Four upright bumpers stand at the sides of a netted quadrotor, one near each end of two thin cross rods. They spread the net and soften a brush with a wall or a tree.

- Rod: carbon, 5 mm diameter, level, 38 mm above the ground. The bumper's middle is 30 mm from the rod's tip. The rod may not be drilled. Cloth tape, stuck to the bumper's inner face and gathered round the rod, joins the two.
- The net, drawn over the tops, tilts them 10° inboard. The bumper should sit naturally at that angle.
- It must hold the net at least 140 mm above the rod, and stay 15 mm or more off the ground.
- Along the net it must be at least 70 mm wide, so that the mesh does not cut in.
- Mass: 40 g at most each.
- Shocks of 6 g; dew and drizzle.

Four a year.

Mass is the hard requirement. Closed-cell foam softens a knock and takes up no dew. A block of 80 x 40 x 170 mm gives the net its width and height, but solid, at 150 kg/m³, it weighs 82 g. I saw it from a plank and mill two round cores, 34 mm across and 40 mm apart, up from the sole to 4 mm below the top. It then weighs 36 g, with outer walls 3 mm at their thinnest. The cores open downward, so they hold no rain.

Between them stays a web, 6 mm at its waist, and the rod goes through that. The hole is 4 mm for a 5 mm rod, so the foam grips without any hole in the carbon. It leaves only 1 mm of foam on either side at the waist, so in a knock the tape, not the grip, must keep the block from sliding. At 6 g the block's own 2.1 N presses on 5 x 30 mm of foam, once the rod is cut to end inside the block: 14 kPa.

The hole is pierced 10° off square, which gives the tilt without straining the foam. It lies 15 mm above the sole. That leaves about 19 mm under the lowest corner and 155 mm of block above the rod.

One need is missed until the rods are cut. The foam reaches 22 mm outboard of the bumper's middle. The rod at its present length reaches 30 mm, so on a level craft its bare carbon tip meets a flat wall 8 mm before the foam does. I therefore ask the cross rods' designer to take 20 mm off each end of both rods before the bumpers are fitted, with the bumpers left where they are. The tip then ends 10 mm inside the foam, and the hole needs no change.

CAD program (OpenSCAD, mm):

```openscad
// Side block, drawn upright with its sole at z = 0 and y outboard. On the craft it leans 10 degrees, top inboard, so that the hole lies level.

$fn = 96;

ROD_D = 5;  // the rod is still to be cut, to end 10 mm inside the outer face
BLOCK_W = 80;
BLOCK_T = 40;
SIDE_H = 170;
SIDE_HOLE_Z = 15;
SIDE_LEAN = 10;
FOAM_GRIP = 1;  // the hole is this much under the rod
CORE_D = 34;
CORE_PITCH = 40;
CORE_ROOF = 4;
CORES = [for (s = [-1, 1]) [s * CORE_PITCH / 2, 0]];
height = SIDE_H;
hole_z = SIDE_HOLE_Z;
rod_d = ROD_D;
lean = SIDE_LEAN;
eps = 0.01;

difference() {
    translate([-BLOCK_W / 2, -BLOCK_T / 2, 0])
        cube([BLOCK_W, BLOCK_T, height]);

    for (c = CORES)
        translate([c[0], c[1], -eps])
            cylinder(h = height - CORE_ROOF + eps, d = CORE_D);

    translate([0, 0, hole_z])
        rotate([90 - lean, 0, 0])
            cylinder(h = 2 * BLOCK_T, d = rod_d - FOAM_GRIP, center = true);
}
```
